Two tail panels of a drone meet at the top of an inverted V, each sloping down at 40 degrees, and need a fitting to join them. Each panel begins 62 mm down its slope from the point where the two chord planes cross. Its section there is symmetrical, 152 mm in chord and 15 mm thick, and the fitting should continue that outline. Inside each panel is an 8 mm spar tube, 119 mm ahead of the trailing edge at the joint, which may run 22 mm into the fitting. The first rib stands 20 mm inside the panel. The panel's shells are 0.62 mm thick, and a web along the span begins 56.5 mm ahead of the trailing edge.

Air load on a panel reaches 33 N over 692 mm, which bends the joint with up to 3 N m. The tail sits far behind the balance point, so keep the fitting light. We build 40 a year for outdoor use.

The bend needs a smooth outside, two angled bores and a hollow inside. I print it in PA12 powder, since 40 a year would not repay a mould.

The two legs join in an arch of 25 mm radius at the chord plane. The wall is 1 mm. The hollow section's modulus is about 1,100 mm³, so 3 N m gives roughly 3 MPa, far below what nylon bears. A thicker wall would only add weight at the tail.

Each leg ends in a spigot that reaches 19 mm into its panel and stops short of the rib. It is bonded to the inside of both shells. At the panel's mouth it clears them by 0.23 mm a side. The print's tolerance of about 0.3 mm on the thickness can take 0.15 mm of that, which leaves at least 0.08 mm for glue. With its upper and lower faces 0.2 mm further out, the spigot would clear the shells by only 0.03 mm a side, and a thick print would not go in. The spar bores are 8.2 mm. The leg's solid end and the spigot together hold about 27 mm of each tube. A 42 x 6 mm slot through each spigot opens the hollow, so that loose powder can be cleared out after printing.

The part in CadQuery (millimetres):

```python
"""Tail apex, placed as in the aircraft: y points aft and z up.

The chord planes cross at x = 0, z = 579.7, and the trailing edge lies at y = 1164.
In a panel's own frame u runs down the slope from that crossing, and v aft.
"""

import math
import cadquery as cq

BOND = 0.35  # how far the spigot lies inside a section's table; the shells reach 0.12 inside it, and the rest is for glue and the print's tolerance
SKIN, RIM = 0.5, 0.09  # how far the outside lies beyond a section's table, and half the glue line between two shells
SPIGOT = 20
SURFACE_CHORD = 50
HINGE_GAP = 1.5
BOOM_X = 530
TUBE_Z = 135
TAIL_SLOPE, TAIL_TE, APEX_R = 40, 1164, 25
TAIL_SPAN = BOOM_X / math.cos(math.radians(TAIL_SLOPE))
TAIL_ROWS = [(0, 1016, TAIL_TE), (TAIL_SPAN, 970, TAIL_TE)]
TAIL_UPPER = ((0, 0), (1.2, 1.4), (4, 2.5), (10, 3.6), (20, 4.4), (32, 4.6), (46, 4.2), (62, 3.23))  # the lower face mirrors it
APEX_U = 62
TAIL_SPAR_D = 8
TAIL_SPAR = ((40, 1046), (645, 1018))
TAIL_WEB = 5
TAIL_PEAK = TUBE_Z + BOOM_X * math.tan(math.radians(TAIL_SLOPE))


def steps(a, b, n):
    return [a + (b - a) * k / n for k in range(n + 1)]


def between(rows, at):
    """A row of a table, straight between the given ones."""
    k = max(i for i in range(len(rows) - 1) if i == 0 or rows[i][0] <= at)
    f = (at - rows[k][0]) / (rows[k + 1][0] - rows[k][0])
    return [a + (b - a) * f for a, b in zip(rows[k][1:], rows[k + 1][1:])]


def unit_foil(table, count):
    """Points and outward normals along the curved part of the upper face of a section of chord 1."""
    s, h = table[-1]
    roots = [math.sqrt(a / 100) for a, _ in table]
    ways = [cq.Vector(0.01, table[1][1] / 100 / roots[1]), cq.Vector(1, -h / (100 - s)) * (2 * roots[-1])]
    line = cq.Edge.makeSpline([cq.Vector(a / 100, b / 100) for a, b in table], tangents=ways, parameters=roots, scale=False)
    rows = []
    for g in steps(0, 1, count):
        f = 0.15 * g + 0.85 * g * g
        point, way = line.positionAt(f), line.tangentAt(f)
        rows.append((point.x, point.y, -way.y, way.x))
    return rows


TAIL_END_SLOPE = TAIL_UPPER[-1][1] / (100 - TAIL_UPPER[-1][0])
TAIL_POINTS = unit_foil(TAIL_UPPER, 16)
TAIL_HEIGHTS = [(x, y, ny) for x, y, _, ny in unit_foil(TAIL_UPPER, 160)] + [(1, 0, math.cos(math.atan(TAIL_END_SLOPE)))]


def height(lead, trail, v, grow=0):
    """How far from the chord plane a face lies at v, this far outside the table."""
    chord = trail - lead
    high, lean = between(TAIL_HEIGHTS, (v - lead) / chord)
    return RIM + high * chord + grow / lean


def below(points):
    """The lower face's points, from the last one back to the first."""
    return [(v, -z) for v, z in points[::-1]]


def foil(u, lead, trail, grow=SKIN):
    """The whole outside of a section."""
    chord = trail - lead
    points = [
        (lead + x * chord + nx * grow, RIM + y * chord + ny * grow if k else 0)
        for k, (x, y, nx, ny) in enumerate(TAIL_POINTS)
    ]
    v, z = points[-1]
    edge = z - TAIL_END_SLOPE * (trail - v)
    knots = list(range(len(points)))
    return (
        cq.Workplane("YZ", origin=(u, 0, 0))
        .spline(points, parameters=knots)
        .lineTo(trail, edge)
        .lineTo(trail, -edge)
        .lineTo(v, -z)
        .spline(below(points), parameters=knots)
        .close()
    )


def core(u, lead, trail, wall, v0, v1):
    """An outline from v0 to v1 that stays this far inside the table."""
    vs = [v0 + (v1 - v0) * (0.3 * f + 0.7 * f * f) for f in steps(0, 1, 18)]
    points = [(v, height(lead, trail, v, -wall)) for v in vs]
    knots = list(range(len(points)))
    return (
        cq.Workplane("YZ", origin=(u, 0, 0))
        .spline(points, parameters=knots)
        .lineTo(v1, -points[-1][1])
        .spline(below(points), parameters=knots)
        .close()
    )


HINGE_Y = -SURFACE_CHORD - HINGE_GAP
TAIL_SPAR_WAY = (cq.Vector(*TAIL_SPAR[1]) - cq.Vector(*TAIL_SPAR[0])).normalized()
TAIL_WEB_Y = TAIL_TE + HINGE_Y - TAIL_WEB


def tail_at(u):
    return between(TAIL_ROWS, u)


def tail_spigot(u, along, wall=BOND):
    """It runs from u along the spar, and has the section inside the skins at its own narrower end."""
    lead, trail = tail_at(u)
    section = core(u, lead, trail, wall, lead + 5, TAIL_WEB_Y - 1.5).val()
    return cq.Solid.extrudeLinear(cq.Face.makeFromWires(section), TAIL_SPAR_WAY * (along / TAIL_SPAR_WAY.x))


def room(u, at):
    lead, trail = tail_at(u)
    return core(at, lead, trail, 0.5, lead + 5, TAIL_TE - 25)


def outside(u, at):
    return foil(at, *tail_at(u))


def arch(section):
    return section.revolve(2 * TAIL_SLOPE, (0, -APEX_R), (1, -APEX_R))


bend = APEX_R * math.tan(math.radians(TAIL_SLOPE))
centre_z = TAIL_PEAK - APEX_R / math.cos(math.radians(TAIL_SLOPE))

spar_hole = cq.Solid.makeCylinder((TAIL_SPAR_D + 0.2) / 2, 60, cq.Vector(*TAIL_SPAR[0]), TAIL_SPAR_WAY)
slot = cq.Workplane("YZ", origin=(bend, 1078, 0)).rect(42, 6).extrude(70).edges("|X").fillet(2.5)
leg = (
    cq.Workplane(obj=cq.Solid.makeLoft([outside(u, u).val() for u in (bend, APEX_U)], True))
    .union(cq.Workplane(obj=tail_spigot(APEX_U - 1, SPIGOT)))
    .cut(cq.Workplane(obj=cq.Solid.makeLoft([room(u, u).val() for u in (bend, APEX_U - 8)], True)))
    .cut(cq.Workplane(obj=spar_hole))
    .cut(slot)
    .rotate((0, 0, 0), (0, 1, 0), TAIL_SLOPE)
    .translate((0, 0, TAIL_PEAK))
)

apex = (
    arch(outside(bend, 0))
    .cut(arch(room(bend, 0)))
    .rotate((0, 0, -APEX_R), (0, 1, -APEX_R), -TAIL_SLOPE)
    .translate((0, 0, centre_z + APEX_R))
    .union(leg)
    .union(leg.mirror("YZ"))
)

result = apex
```
